This wall is the rear face of a 180 mm high box beam on a track inspection robot; it carries half of 136 kg, spread over the 2,020 mm between the side frames, in rain, and a radio inside must send through it. From its centre (across; up, in mm) it meets M4 screws of cross plates at ±185, ±222, ±613.5 and ±1,005; ±21 and ±63, of a panel at ±60, ±76 and ±92; +76, and of hinges at ±358.5, ±394.5, ±832.5 and ±868.5; +63, M5 screws of a sensor arm at ±24; +71 and of hangers at ±376.5; −78, −54 and −20, M6 bolts at ±165 and ±205; −78, and a 12 mm cable grommet at 0; +31. Plastic sheets of 380 × 144 mm behind it, centred at ±418 and ±809, can close openings there; we need 12 walls a year.

The wall must be light, pass radio and take many screws in exact places. I laser-cut it from 4 mm 6061-T6 and tap the threads in a jig.

- **Slots:** 24 upright slots of 48 × 120 mm take 1.4 kg out of a 3.9 kg plate. The plastic sheets close the outer twenty and let the radio through.
- **Pitch:** at 79 mm the slots leave 31 mm webs. Webs fall at 376.5, 613.5 and 850.5, where hangers, cross plates and hinges need metal.
- **Strength:** bands 30 mm high remain above and below the slots. Half the load gives 667 × 2.02 / 8 = 168 N m, or about 11 MPa there.
- **Sheet fixings:** M3 threads sit 5 mm from the slots' edges, one at each end and each side, so each sheet is held close round its openings. Only the slot sides that face the cross plates at ±222 and ±1,005 have none; there the sheet just laps the slot by 6 mm.
- **Hinges:** their holes are tapped in the wall, so no loose nuts are needed behind them.

CAD program (CadQuery, mm):

```python
"""Rear wall."""

import cadquery as cq

CLEAR = {3: 3.4, 4: 4.5, 5: 5.5, 6: 6.6, 8: 9.0}  # ISO 273 medium
TRACK = 2050
FRAME_T = 30
BEAM_X = (TRACK - FRAME_T) / 2
BEAM_H = 180
BEAM_Z = 555
WALL_T = 4
SLOT_W, SLOT_H, SLOT_PITCH, SLOT_FIRST, SLOT_COUNT = 48, 120, 79, 258, 10
SLOT_X = [SLOT_PITCH / 2, 1.5 * SLOT_PITCH] + [SLOT_FIRST + k * SLOT_PITCH for k in range(SLOT_COUNT)]
WEB_X = [SLOT_FIRST + (k + 0.5) * SLOT_PITCH for k in range(SLOT_COUNT - 1)]
RIB_T = 10
CENTRE_PLATE_X, END_PLATE_X = 185, BEAM_X - RIB_T / 2
BULKHEAD_X = (222, WEB_X[4])
RIB_X = (CENTRE_PLATE_X, *BULKHEAD_X, END_PLATE_X)
RIB_SCREW_Z = (-63, -21, 21, 63)
LINER_LAP = 5
WALL_GROMMET_HOLE = 12
HINGE_X = (WEB_X[1], WEB_X[-2])
HINGE_PITCH = 36
HINGE_WALL_Z = 618
PANEL_SCREW_X, PANEL_SCREW_Z = (60, 76, 92), 631
YOKE_BOLT_X, YOKE_BOLT_Z = (165, 205), 477
HANGER_X = WEB_X[1]
POST_SCREW_Z = (477, 501, 535)
SENSOR_BOLT = (24, 626)
RANGER_PLUG_Z = 586
BOTH = (-1, 1)


SLOT_SCREWS = [(x + u, v) for x in SLOT_X[2:] for s in BOTH for u, v in ((s * (SLOT_W / 2 + LINER_LAP), 0), (0, s * (SLOT_H / 2 + LINER_LAP)))
               if BULKHEAD_X[0] + RIB_T < x + u < END_PLATE_X - RIB_T]  # (x, z from the beam's middle); none beside the ribs at 222 and 1005
fittings = [(x + side * HINGE_PITCH / 2, HINGE_WALL_Z) for x in HINGE_X for side in BOTH]


def pairs(spots):
    return [(side * x, z - BEAM_Z) for x, z in spots for side in BOTH]


plate = (
    cq.Workplane("XZ")
    .rect(2 * BEAM_X, BEAM_H)
    .pushPoints(pairs((x, BEAM_Z) for x in SLOT_X))
    .slot2D(SLOT_H, SLOT_W, 90)
    .pushPoints(pairs([(x, BEAM_Z + z) for x in RIB_X for z in RIB_SCREW_Z] + [(x, PANEL_SCREW_Z) for x in PANEL_SCREW_X]))
    .circle(CLEAR[4] / 2)
    .pushPoints(pairs([SENSOR_BOLT] + [(HANGER_X, z) for z in POST_SCREW_Z]))
    .circle(CLEAR[5] / 2)
    .pushPoints(pairs((x, YOKE_BOLT_Z) for x in YOKE_BOLT_X))
    .circle(CLEAR[6] / 2)
    .pushPoints(pairs((x, BEAM_Z + z) for x, z in SLOT_SCREWS))
    .circle(3 / 2)
    .pushPoints([(0, RANGER_PLUG_Z - BEAM_Z)])
    .circle(WALL_GROMMET_HOLE / 2)
    .pushPoints(pairs(fittings))
    .circle(4 / 2)
    .extrude(-WALL_T)
)

result = plate
```
